This ring holds the gear of a robot arm's joint in line. Three go into each robot: 900 a year. z runs inward from the joint's output face.

The link's lip ends at z = 4; its bore behind that is 62.04 mm. Inside sit a crossed roller bearing (Ø41 × 8, from z = 6, outer ring shouldered down to Ø35.5), a clamp ring of Ø59.96 from z = 14, a gear ring of Ø60 up to z = 28, then the motor case, Ø60. Bearing, gear ring and motor case must line up within 0.02 mm. The turning flange, Ø40, ends at z = 4.

On Ø54, six M3 screws pass from lip to motor case at 0°, 60° and so on. The case also has M2.5 threads at 30°, 150° and 270°, to tie the gear on before it enters the link. A 4 mm stop pin at 90°, radius 27, reaches to z = 10 and pushes sideways with 1.6 kN. Peak torque is 37 N m.

Alignment decides the shape. Bearing seat (41.02 mm) and gear bore (60.02 mm) both open to the rear, so a lathe cuts them in one chucking. The bore runs to z = 32 and so also reaches 4 mm over the motor case, which it centres.

Only 1 mm of wall is left between that bore and the Ø62 outside. The front wall is 10 mm thick and takes the screws. A 1.5 mm shoulder holds the bearing's outer ring, and a 0.5 mm recess keeps it off the turning flange.

The three tie screws have their heads in counterbores 4 mm deep, clear of the lip. The stop pin's tail stands in a 4.1 mm hole; there are three of these, 120° apart, so the housing fits whichever way it is tied to the case. The pin presses with 1,600 / (4 × 6) = 67 MPa, which 7075-T6 bears easily. The holes are drilled on the mill.

The part in CadQuery (millimetres):

```python
"""Large gear housing. One bore centres clamp ring, circular spline and motor case, in line with the seat of the crossed rollers."""

import math
import cadquery as cq

CLEARANCE = {2: 2.4, 2.5: 2.9, 3: 3.4, 4: 4.5, 5: 5.5}
CAP_HEAD = {2: 3.8, 2.5: 4.5, 3: 5.5, 4: 7, 5: 8.5}
BEARING_SLIP = 0.02
LEAD_IN = 0.4

d = 60  # of its circular spline
gear_l = 12.5
bolts = 54
rollers = (25, 41, 8)  # the crossed roller bearing: bore, outside, width
shoulders = (28.5, 35.5)  # diameters that bear on its inner and its outer ring
output_d = 40
stop_r = 27  # where the stop pin stands in the link's lip
stop_d = 4  # hardened, ISO 8734

GAP, LIP_END = 0.5, 4  # between links that turn; inner face of the lip that a cartridge is screwed to
ROLLERS_Z = 6
RETAINER_T = 1.5
TIE_SINK = 4
SKIRT_WALL, SKIRT_REACH, GEAR_SLIP = 1, 4, 0.02  # the housing's skirt goes so far over the motor case, and centres it on the gear within 0.02
STOP_AT = 90
STOP_SLIP, STOP_TAIL_AT = 0.1, range(STOP_AT, 360, 120)  # the gear housing backs the pin's tail, whichever way round it is tied to the motor case
MOUNT_AT = range(0, 360, 60)
TIE_AT = (30, 150, 270)

housing_d = d + 2 * SKIRT_WALL
bearing_end = ROLLERS_Z + rollers[2]
cup_z = bearing_end + RETAINER_T
gear_end = cup_z + gear_l


def polar(r, angle):
    return r * math.cos(math.radians(angle)), r * math.sin(math.radians(angle))


def bolt_circle(d, angles):
    return [polar(d / 2, angle) for angle in angles]


r, skirt, race, stop, end = housing_d / 2, (d + GEAR_SLIP) / 2, (rollers[1] + BEARING_SLIP) / 2, shoulders[1] / 2, gear_end + SKIRT_REACH

# The half section (r, z)
housing = (
    cq.Workplane("XZ")
    .polyline([
        (output_d / 2 + GAP, LIP_END),
        (r - LEAD_IN, LIP_END),
        (r, LIP_END + LEAD_IN),
        (r, end),
        (skirt + 0.3, end),
        (skirt, end - 0.3),
        (skirt, bearing_end),
        (race + LEAD_IN, bearing_end),
        (race, bearing_end - LEAD_IN),
        (race, ROLLERS_Z),
        (stop, ROLLERS_Z),
        (stop, LIP_END + GAP),
        (output_d / 2 + GAP, LIP_END + GAP),
    ])
    .close()
    .revolve(360, (0, 0, 0), (0, 1, 0))
)

# Holes that go up from the lip's face
lip = cq.Workplane("XY", origin=(0, 0, LIP_END))
depth = bearing_end - LIP_END
mount_holes = lip.pushPoints(bolt_circle(bolts, MOUNT_AT)).circle(CLEARANCE[3] / 2).extrude(depth)
tie_holes = lip.pushPoints(bolt_circle(bolts, TIE_AT)).circle(CLEARANCE[2.5] / 2).extrude(depth)
tie_heads = lip.pushPoints(bolt_circle(bolts, TIE_AT)).circle((CAP_HEAD[2.5] + 0.5) / 2).extrude(TIE_SINK)
stop_holes = lip.pushPoints(bolt_circle(2 * stop_r, STOP_TAIL_AT)).circle((stop_d + STOP_SLIP) / 2).extrude(depth)

result = housing.cut(mount_holes).cut(tie_holes).cut(tie_heads).cut(stop_holes)
```
